The road wheels of a tracked robot roll on the inside of a rubber belt, in pairs, astride its guide lugs. Each metal wheel needs a soft running surface.

Datum: the belt's centre plane.
1. The wheel's rim is a plain cylinder, 124 mm across, from 18 to 58 mm.
2. The lugs reach 12 mm to each side.
3. The axle is sprung and runs about 70 mm above the belt. At full travel a frame plate lies 84 mm from the axle.
4. Load: up to about 1,000 N on each wheel, with the suspension's spring and buffer pressed to the stop. Speed: 1.7 m/s.
5. Mud, water, splashes of oil, sunlight, and heat near fires.
6. The robots need 1,200 a year.

Oil, weather and heat at once point to chloroprene: natural rubber swells in oil, and chloroprene also resists flame.

The tyre is a plain ring, bonded to the rim. It takes the rim's full 40 mm of width, both for the bond and to spread the load on the belt. Being 8 mm thick, it makes the wheel 140 mm across. That suits the axle's height of 70 mm and leaves 14 mm to the frame plate at full travel.

Its inner side stands 6 mm from the lugs. Both tread edges are rounded by 3 mm, so that a lug which wanders rubs on a curve and does not catch a sharp edge.

Compression moulding fits such a simple ring. The mould parts round the middle of the tread, so each half holds one rounded edge and the ring lifts out along its axis.

The part in build123d (millimetres):

```python
"""Road tyre."""

from build123d import *

ROAD_R = 70
TYRE_T = 8
TYRE_FROM = 18
TYRE_TO = 58


def polygon(corners, radius=0):
    """A face through (x, y) or (x, y, radius) corners."""
    with BuildSketch() as sketch:
        with BuildLine():
            Polyline(*[c[:2] for c in corners], close=True)
        make_face()
        for corner in corners:
            if r := corner[2] if len(corner) > 2 else radius:
                fillet(sketch.vertices().sort_by_distance(corner[:2])[0], r)
    return sketch.sketch


with BuildPart() as tyre:
    revolve(Plane.XZ * polygon([(ROAD_R - TYRE_T, TYRE_FROM), (ROAD_R, TYRE_FROM, 3), (ROAD_R, TYRE_TO, 3), (ROAD_R - TYRE_T, TYRE_TO)]))

result = tyre.part
```
